This piece sits in the left ear of a robot's elbow fork. Inward it holds the end of the elbow shaft; outward it carries a lever for the levelling rods. Datum: the ear's outer face, outboard positive.

- Ear: 40 thick, bored Ø90, with six M8 threads on Ø118 in its outer face. A 0.5 mm shim lies on its face.
- Elbow shaft: Ø70, coming from inside, with three M8 threads on Ø32 in its end. On this end lies a shim ring 55 × 68, 2.5 thick, with its outer face at −7.5; it is picked at assembly for a preload of 15 kN. Drawing shaft and trunnion together must preload a 70 × 110 × 25 bearing whose inner ring ends at −56. A seal runs on Ø90 beside it.
- Lever: two 50 × 80 × 20 bearings, 18 apart, starting at 26; a seal runs on Ø62 at 17 to 25. A spacer lies between the two inner rings, and an end plate on the outer one takes the heads of the screws that go into the shaft.
- Loads: about 40 kN across the shaft's end. The rear rod pulls with 15 kN at 142.
- The elbow shaft has a Ø14 grease way in the middle of its end, which leads to the 70 × 110 × 25 bearing. It must be fed from outside.
- Needed: 600 a year, removable for service.

Two joints meet here, and both need one axis. I turn the piece from 42CrMo4 bar, with the Ø90 seat and the socket cut in one set-up, and grind the journal and the two seal tracks, Ø62 and Ø90, without lead.

Inward it is a Ø90 sleeve with a Ø70 socket 48.5 deep. Its end face presses on the elbow bearing's inner ring. Three through holes on Ø32 take long M8 screws into the shaft, so the preload closes within shaft and trunnion and not through the fork. The shim ring on the socket's floor takes the rest of the screws' pull, so that the bearing gets only its 15 kN.

The outer journal is the weak place. The rear rod's 15 kN acts 116 mm beyond its shoulder, which makes 1.74 kN·m. On Ø50, less the three screw holes, that is about 155 MPa. The journal's foot has a 0.8 mm fillet, which raises this about 2.4 times, to some 370 MPa. The bar must be quenched and tempered, and then yields at 550 MPa or more at this size. As long as the rod only pulls, the foot sees 185 ± 185 MPa, and it bears about ± 230 at that mean.

The Ø140 flange takes six M8, and two jacking threads to push the piece out again. A nipple in the flange's rim feeds a drilled way to the middle, which opens into the socket opposite the shaft's grease way.

The part in build123d (millimetres):

```python
"""Link trunnion. z points outboard from the flange's inner face, which lies on the shim, 0.5 outboard of the ear's face."""

import math
from collections import namedtuple
from build123d import *

DRAFT = 1.5
STOCK, OVERRUN = 4, 2  # on machined faces of castings, and how far the cutter passes their edge
LEAD = 1
SEAT_OVER = 0.016
ROOT = 0.8  # fillet at the foot of an overhung journal
SLIP = 0.04
SHIM = 0.5  # under the flange, picked at assembly to suit the fork's width
PITCH = {3: 0.5, 4: 0.7, 5: 0.8, 6: 1, 8: 1.25, 10: 1.5, 12: 1.75, 14: 2, 16: 2, 20: 2.5, 24: 3}
TAP_DRILL = {3: 2.5, 4: 3.3, 5: 4.2, 6: 5, 8: 6.8, 10: 8.5, 12: 10.2, 14: 12, 16: 14, 20: 17.5, 24: 21}
CLEAR = {3: 3.4, 4: 4.5, 5: 5.5, 6: 6.6, 8: 9, 10: 11, 12: 13.5, 16: 17.5, 20: 22, 24: 26}
SINK = {4: 8, 5: 10, 6: 11, 8: 15, 10: 18, 12: 20, 16: 26, 20: 33}
Ring = namedtuple("Ring", "bore d width cup", defaults=(0,))  # cup: the width of a tapered roller bearing's outer ring
WRIST_BEARING = Ring(50, 80, 20, 15.5)
WRIST_SEAL = Ring(62, 80, 8)
ELBOW_BEARING = Ring(70, 110, 25, 19)
ELBOW_SEAL = Ring(90, 110, 10)
GREASE_GAP = 2  # on each side of a bearing of elbow and wrist
LEFT_EAR = 136
RIGHT_EAR = -160
CASING_FACE = 92
CONE_DEPTH = 12
LINK_HUB_WIDTH = 80
LINK_HUB_FACE = 232


def up(x=0, y=0, z=0):
    return Pos(x, y, z)


def down(x=0, y=0, z=0):
    return Pos(x, y, z) * Rot(180, 0, 0)


def ahead(x=0, y=0, z=0):
    return Plane((x, y, z), (0, 1, 0), (1, 0, 0)).location


def around(at, d, angles, start=0):
    """Places on a circle: so many, evenly spaced, or at the angles listed."""
    if isinstance(angles, int):
        angles = [start + k * 360 / angles for k in range(angles)]
    return [at * Rot(0, 0, a) * Pos(d / 2, 0) for a in angles]


def tangents(circles):
    """For each circle (a, b, signed radius) of a loop, the outward normal of the line that leaves it."""
    normals = []
    for (a0, b0, r0), (a1, b1, r1) in zip(circles, circles[1:] + circles[:1]):
        turn = math.atan2(b1 - b0, a1 - a0) - math.acos((r0 - r1) / math.hypot(a1 - a0, b1 - b0))
        normals.append((math.cos(turn), math.sin(turn)))
    return normals


def circles_of(outline):
    """An outline lists corners (a, b, radius) and bosses (a, b, radius, "centre"); this gives the circles that its lines touch."""
    if len(outline) == 1:
        return [outline[0][:3]]
    if sum(p[0] * q[1] - q[0] * p[1] for p, q in zip(outline, outline[1:] + outline[:1])) < 0:
        outline = outline[::-1]
    normals, circles = tangents([(p[0], p[1], p[2] if len(p) > 3 else 0) for p in outline]), []
    for p, m, n in zip(outline, normals[-1:] + normals, normals):
        r = p[2] if len(p) > 3 else math.copysign(p[2], m[0] * n[1] - m[1] * n[0])
        back = 0 if len(p) > 3 else r / (1 + m[0] * n[0] + m[1] * n[1])
        circles.append((p[0] - back * (m[0] + n[0]), p[1] - back * (m[1] + n[1]), r))
    return circles


def contour(outline, level=0, along="z", inset=0):
    """The outline as lines and arcs, square to an axis: (x, y) across z, (x, z) across y, (y, z) across x."""
    def point(c, n):
        a, b = c[0] + c[2] * n[0], c[1] + c[2] * n[1]
        return Vector({"x": (level, a, b), "y": (a, level, b), "z": (a, b, level)}[along])

    circles = [(a, b, r - inset) for a, b, r in circles_of(list(outline))]
    if len(circles) == 1:
        axis = {"x": (1, 0, 0), "y": (0, 1, 0), "z": (0, 0, 1)}[along]
        return Wire.make_circle(circles[0][2], Plane(point(circles[0], (0, 0)), z_dir=axis))
    normals, edges = tangents(circles), []
    for c, following, m, n in zip(circles, circles[1:] + circles[:1], normals[-1:] + normals, normals):
        if c[2]:
            way = math.copysign(1, c[2])
            start = math.atan2(m[1], m[0])
            middle = start + way * (way * (math.atan2(n[1], n[0]) - start) % math.tau) / 2
            edges.append(Edge.make_three_point_arc(point(c, m), point(c, (math.cos(middle), math.sin(middle))), point(c, n)))
        edges.append(Edge.make_line(point(c, n), point(following, n)))
    return Wire(edges)


def disc(d, a=0, b=0):
    return [(a, b, d / 2, "centre")]


def stack(sections, along="z", edges=(0, 0)):
    """A ruled loft through (outline, level, inset) sections, with a radius round each end face."""
    solid = Solid.make_loft([contour(outline, level, along, inset) for outline, level, inset in sections], True)
    for radius, (_, level, _) in zip(edges, (sections[0], sections[-1])):
        if radius:
            rim = [e for e in solid.edges() if all(abs(tuple(e @ t)["xyz".index(along)] - level) < 1e-4 for t in (0, 0.5, 1))]
            solid = solid.fillet(radius, rim)
    return solid


def slab(outline, low, high, parting=None, edge=0, along="y"):
    """The outline extruded from low to high, with draft away from the parting if there is one."""
    edges = edge if isinstance(edge, tuple) else (edge, edge)
    if parting is None:
        return stack([(outline, low, 0), (outline, high, 0)], along, edges)
    widest = min(max(parting, low), high)
    return stack([(outline, level, abs(level - widest) * math.tan(math.radians(DRAFT))) for level in sorted({low, widest, high})], along, edges)


def drum(d, low, high, at=Pos(), edge=0, parting=None):
    return slab(disc(d), low, high, parting, edge, "z").moved(at)


def radial(radius, angle, z=0):
    """A place on a rim, facing outward."""
    return Rot(0, 0, angle) * ahead(radius, 0, z)


def spun(profile):
    """The (radius, z) profile revolved about z."""
    with BuildPart() as part:
        with BuildSketch(Plane.XZ):
            Polygon(*profile, align=None)
        revolve(axis=Axis.Z)
    return part.part.solid()


def ring(bore, d, low, high, lead=0):
    """Profile of a ring, or of a disc if there is no bore, with its outer edges chamfered."""
    outer = [(d / 2 - lead, low), (d / 2, low + lead), (d / 2, high - lead), (d / 2 - lead, high)] if lead else [(d / 2, low), (d / 2, high)]
    return [(bore / 2, low), *outer, (bore / 2, high)]


Facing = namedtuple("Facing", "name at size bore stock", defaults=(0, STOCK))  # size and bore: diameters, or outlines
Flank = namedtuple("Flank", "name at outline side hemmed", defaults=(None, False))
Bore = namedtuple("Bore", "name at d depth cored seat", defaults=(0, True))  # a seat is finished to size, with a lead-in
Groove = namedtuple("Groove", "name at d width")  # in a bore
Holes = namedtuple("Holes", "name places d depth thread sink reamed above countersink pointed", defaults=(None, None, False, 0, 0, False))


def tapped(name, places, m, length, through=False, above=0):
    """Threads so long, drilled three pitches deeper, or right through a wall of that length."""
    length += 2 * PITCH[m] * through
    return Holes(name, places, TAP_DRILL[m], length + (1.5 if through else 3) * PITCH[m], (m, length), above=above)


def clearing(name, places, m, depth, sunk=0, above=0):
    return Holes(name, places, CLEAR[m], depth + 2, sink=(SINK[m], sunk) if sunk else None, above=above)


def nipple_seat(places, depth, m=6):
    """A thread for a grease nipple, drilled on so deep."""
    return tapped("grease nipple", places, m, m + 2)._replace(depth=depth)


def cutters(cut):
    if isinstance(cut, Flank):
        return [slab(cut.outline, 0, STOCK + 6, along="z").moved(cut.at)]
    if isinstance(cut, Facing):
        if isinstance(cut.size, list):
            return [stack([(cut.size, 0, -OVERRUN), (cut.size, cut.stock + 2, -OVERRUN)]).moved(cut.at)]
        return [spun(ring(cut.bore, cut.size, 0, cut.stock + 2)).moved(cut.at)]
    if isinstance(cut, Groove):
        return [drum(cut.d, -cut.width, 0, cut.at)]
    if isinstance(cut, Bore):
        mouth = [(cut.d / 2, -LEAD), (cut.d / 2 + LEAD, 0), (cut.d / 2 + LEAD, 0.5)] if cut.seat else [(cut.d / 2, 0.5)]
        return [spun([(0, -cut.depth), (cut.d / 2, -cut.depth), *mouth, (0, 0.5)]).moved(cut.at)]
    steps = [(cut.d - 0.2, cut.depth + 2)] * cut.reamed + [step for step in ((cut.d, cut.depth), cut.thread, cut.sink) if step]
    profile = [(0, -steps[0][1] - 0.3 * cut.d * cut.pointed)]
    for (d, depth), top in zip(steps, [-depth for _, depth in steps[1:]] + [cut.above + 0.5]):
        profile += [(d / 2, -depth), (d / 2, top)]
    if cut.countersink:
        profile[-1:] = [(cut.d / 2, (cut.d - cut.countersink) / 2), (cut.countersink / 2 + cut.above + 0.5, cut.above + 0.5)]
    hole = spun([*profile, (0, cut.above + 0.5)])
    return [hole.moved(place) for place in cut.places]


def machine(cuts):
    """Takes the faces, then the bores, then the holes out of the part that is being built."""
    for kind in ((Facing, Flank), Bore, Groove, Holes):
        solids = [solid for cut in cuts if isinstance(cut, kind) for solid in cutters(cut)]
        if solids:
            add(solids, mode=Mode.SUBTRACT)


def seat_depth(bearing, seal):
    return seal.width + GREASE_GAP + bearing.width


ELBOW_CIRCLE = 118
LINK_SEATS = (CONE_DEPTH + WRIST_BEARING.width, seat_depth(WRIST_BEARING, WRIST_SEAL))  # two 32010, back to back on a rib, take the rods' tilting moment


def stepped(low, outside, inside=()):
    """Profile of a turned piece from low up: steps (diameter, up to z) outside and inside, with every outer corner chamfered."""
    def walk(steps):
        return [(d / 2, z) for (d, top), bottom in zip(steps, [low] + [s[1] for s in steps]) for z in (bottom, top)]

    loop, profile = walk(outside) + walk(list(inside) or [(0, outside[-1][1])])[::-1], []
    for a, b, c in zip(loop[-1:] + loop, loop, loop[1:] + loop[:1]):
        convex = (b[0] - a[0]) * (c[1] - b[1]) > (b[1] - a[1]) * (c[0] - b[0])
        lead = LEAD if min(math.dist(a, b), math.dist(b, c)) > 3 else LEAD / 2
        profile += [tuple(q + (p - q) * lead / math.dist(end, b) for p, q in zip(end, b)) for end in (a, c)] if convex and b[0] else [b]
    return profile


def flange_holes(thick, circle, count, m, start=0):
    return clearing("flange screws", around(up(z=thick), circle, count, start), m, thick, sunk=m)


TRUNNION_FLANGE = 13
HUB_END_CIRCLE = 32
HUB_SPACER_LENGTH = LINK_HUB_WIDTH - sum(LINK_SEATS)  # faced to suit rib and bearings, for the preload


def cone_seat(ear, hub, seal):
    """The shoulder of a trunnion that bears on its cone; ear and hub are the faces' distances from the arm's middle."""
    return hub - seal.width - GREASE_GAP - ear - SHIM


def trunnion_cuts(low, circle, nipple, depth, way_top, m=6):
    """Grease goes from the nipple down the middle to the far side of the bearing, and back out through the rollers."""
    return [flange_holes(TRUNNION_FLANGE, circle, 6, 8), tapped("jacking threads", around(up(z=TRUNNION_FLANGE), circle, 2, 90), 8, TRUNNION_FLANGE, True),
            Holes("grease way", [down(z=low)], 14, way_top - low, pointed=True), nipple_seat([nipple], depth, m)]


LINK_SHOULDER = LINK_HUB_FACE - LINK_HUB_WIDTH + WRIST_SEAL.width + GREASE_GAP - LEFT_EAR - SHIM
LINK_JOURNAL, LINK_JOURNAL_END = WRIST_BEARING.bore + SEAT_OVER, LINK_SHOULDER + 2 * WRIST_BEARING.width + HUB_SPACER_LENGTH - 0.5
NIPPLES = {"Elbow trunnion": up(z=20), "Link trunnion": radial(70, 195, TRUNNION_FLANGE / 2), "Wrist trunnion": up(z=TRUNNION_FLANGE)}
RIGHT_CONE, LEFT_CONE = (cone_seat(ear, CASING_FACE, ELBOW_SEAL) for ear in (-RIGHT_EAR, LEFT_EAR))
SOCKET_FLOOR = -8
LINK_TRUNNION = stepped(LEFT_CONE, [(ELBOW_SEAL.bore - SLIP, 0), (140, TRUNNION_FLANGE), (WRIST_SEAL.bore, LINK_SHOULDER), (LINK_JOURNAL, LINK_JOURNAL_END)],
                        [(ELBOW_BEARING.bore, SOCKET_FLOOR), (0, LINK_JOURNAL_END)])
LINK_TRUNNION_CUTS = [clearing("tie screws", around(up(z=LINK_JOURNAL_END), HUB_END_CIRCLE, 3), 8, LINK_JOURNAL_END - SOCKET_FLOOR),
                      *trunnion_cuts(SOCKET_FLOOR, ELBOW_CIRCLE, NIPPLES["Link trunnion"], 65, 10)]


def point(frame, x=0, y=0, z=0):
    return [round(v, 3) for v in (frame * Pos(x, y, z)).position]


profile = LINK_TRUNNION
cuts = LINK_TRUNNION_CUTS
roots = [(LINK_JOURNAL / 2, LINK_SHOULDER)]

with BuildPart() as part:
    with BuildSketch(Plane.XZ) as section:
        Polygon(*profile, align=None)
        for corner in roots:
            fillet(section.vertices().sort_by_distance(corner)[0], ROOT)
    revolve(axis=Axis.Z)
    machine(cuts)

result = part.part
```
